- Holds the user's own hoses beside the turning part of a robot.
- Mounts on a level machined pad with two M6 threads, 38 mm apart from front to rear. Datum: midway between them, on the pad.
- The pad ends 21 mm outward of the datum. Below it drops a vertical wall, whose cover stands 4 mm proud.
- Hoses up to 30 mm thick pass outward through an eye, about 70 mm out and 27 mm above the pad.
- A hose post above, 13 mm thick and 60 mm high, and a 32 mm round knob below are clamped on the bracket by one vertical M8 stud, 12 mm forward and 48 mm outward.
- Hoses pull down with 100 N at the eye.
- 300 a year, indoors, painted like its surroundings.

The hoses hang beyond the pad's edge, so this is a small cantilever. I cut it from 3 mm DC01 sheet and bend it: a flat plate, the outer end turned up for the eye, and two side legs turned down.

The eye is 32 mm, wide enough in itself for a 30 mm hose, and lies 12 mm to the rear of the datum. The upright is 62 mm wide at its bend and 74 mm above it, where it grows to the rear to leave 15 mm beside the eye; its upper corners are cut off by 4 mm. The legs start 28 mm out, 3 mm clear of the wall's cover, and stiffen the part that carries post and knob. They stand 68 mm apart inside, so the knob fits between them.

With the eye in the bracket's middle, a 30 mm hose wouldn't get through: the post stands just inward of the eye, its rear side 5.5 mm forward of that middle, and would block 15 - 5.5 = 9.5 mm of the hose. With the eye 12 mm to the rear, the hose clears the post by 2.5 mm. The eye's edges are rounded to 1 mm on both faces, because the hoses rub there and square edges would wear them.

Bending is worst at the pad's edge, where the plate is still flat: 100 × 50 / (62 × 3² / 6) = 54 MPa, low for this steel. The eye's 12 mm to the rear also twists the plate there, which adds a shear of only 100 × 12 / (62 × 3² / 3) = 6 MPa. The holes are 6.6 mm for the M6 screws and 9 mm for the stud.

The model, in build123d:

```python
"""Hose bracket, in the robot's coordinates: the datum on the pad is (-39, -190, 341); x points forward, -y outward and z up."""

from build123d import *

UP, DOWN = Vector(0, 0, 1), Vector(0, 0, -1)
FAR = Vector(0, 1, 0)
FRONT, REAR = Vector(1, 0, 0), Vector(-1, 0, 0)


def spot(way, level, u=0, v=0):
    """The point (u, v) of an outline that lies square to `way` at `level`."""
    return Vector(level, u, v) if way.X else Vector(u, level, v) if way.Y else Vector(u, v, level)


def spots(way, level, places):
    return [spot(way, level, u, v) for u, v in places]


CLEAR = {3: 3.4, 4: 4.5, 5: 5.5, 6: 6.6, 8: 9, 10: 11, 12: 13.5, 16: 18}
BRACKET_X, BRACKET_PAD, BRACKET_SCREWS = -39, 341, [(-58, -190), (-20, -190)]
BRACKET_WIDTH, BRACKET_T, BRACKET_END, BRACKET_TOP, BRACKET_LEG, BRACKET_EYE = 74, 3, -262, 393, 320, (32, 368)
BRACKET_LEGS, BRACKET_FOOT, BRACKET_CORNER = (-254, -218), -178, 4
EYE_BACK, EYE_EDGE = 12, 1  # the eye lies so far to the rear, so that a hose clears the post; its edges are rounded, as hoses rub there
POST_AT = Vector(-27, -238, BRACKET_PAD)
POST_THREAD = 8


def facing(point, way, across=None):
    return Plane(point, across or (FAR if way.X else FRONT), way)


def on(point, way, across=None):
    """Places a piece with its z along `way`."""
    return facing(point, way, across).location


def seen(outline, way):
    """An outline in the coordinates of the plane that faces `way`."""
    flip = -1 if way in (DOWN, FAR, REAR) else 1
    return [(u, flip * v, *r) for u, v, *r in outline]


def profile(outline):
    with BuildSketch() as sketch:
        Polygon(*[corner[:2] for corner in outline], align=None)
        for u, v, *r in outline:
            if r and r[0]:
                fillet(sketch.vertices().sort_by_distance((u, v, 0))[0], r[0])
    return sketch.sketch.face()


def prism(outline, way, level, depth, edge=0):
    """An outline at `level`, extruded toward `way`; `edge` rounds both ends."""
    with BuildPart() as part:
        extrude(profile(seen(outline, way)), depth, UP)
        if edge:
            fillet(part.faces().filter_by(Plane.XY).edges(), edge)
    return part.part.moved(on(spot(way, level), way))


def rod(at, way, d, length):
    return Solid.make_cylinder(d / 2, length, facing(at, way))


def bent(path, thickness, radius):
    """The section of a bent sheet: `path` is one face, the metal lies to its left, bends have `radius` inside."""
    points = [Vector(p) for p in path]
    ways = [(b - a).normalized() for a, b in zip(points, points[1:])]
    lefts = [UP.cross(way) for way in ways]
    face, back = [(*path[0], 0)], [(*tuple(points[0] + lefts[0] * thickness)[:2], 0)]
    for k, point in enumerate(points[1:-1]):
        inward = ways[k].cross(ways[k + 1]).Z > 0
        face.append((point.X, point.Y, radius + thickness * inward))
        back.append((*tuple(point + (lefts[k] + lefts[k + 1]) * thickness)[:2], radius + thickness * (not inward)))
    return face + [(*path[-1], 0), (*tuple(points[-1] + lefts[-1] * thickness)[:2], 0)] + back[::-1]


x0, x1, top, bend = BRACKET_X - BRACKET_WIDTH / 2, BRACKET_X + BRACKET_WIDTH / 2, BRACKET_PAD + BRACKET_T, 2 * BRACKET_T
with BuildPart() as part:
    add(prism(bent([(x1, BRACKET_LEG), (x1, top), (x0, top), (x0, BRACKET_LEG)], BRACKET_T, BRACKET_T), FAR, BRACKET_LEGS[0], BRACKET_LEGS[1] - BRACKET_LEGS[0]))
    add(prism(bent([(BRACKET_END, BRACKET_TOP), (BRACKET_END, BRACKET_PAD), (BRACKET_FOOT, BRACKET_PAD)], BRACKET_T, BRACKET_T), FRONT, x0 + bend, BRACKET_WIDTH - 2 * bend))
    # Above its bend, the upright is wider to the rear, to go round the eye
    rear, above_bend = x0 + bend - EYE_BACK, BRACKET_PAD + 3 * BRACKET_T
    add(prism([(rear, above_bend), (BRACKET_X, above_bend), (BRACKET_X, BRACKET_TOP), (rear, BRACKET_TOP)], FAR, BRACKET_END, BRACKET_T))
    chamfer(part.edges().filter_by(Axis.Y).group_by(Axis.Z)[-1], BRACKET_CORNER)
    add(rod(Vector(BRACKET_X - EYE_BACK, BRACKET_END, BRACKET_EYE[1]), FAR, BRACKET_EYE[0], BRACKET_T), mode=Mode.SUBTRACT)
    fillet(part.edges().filter_by(GeomType.CIRCLE).group_by(SortBy.RADIUS)[-1], EYE_EDGE)
    add([rod(at, UP, CLEAR[6], BRACKET_T) for at in spots(UP, BRACKET_PAD, BRACKET_SCREWS)], mode=Mode.SUBTRACT)
    add(rod(POST_AT, UP, CLEAR[POST_THREAD], BRACKET_T), mode=Mode.SUBTRACT)

result = part.part
```
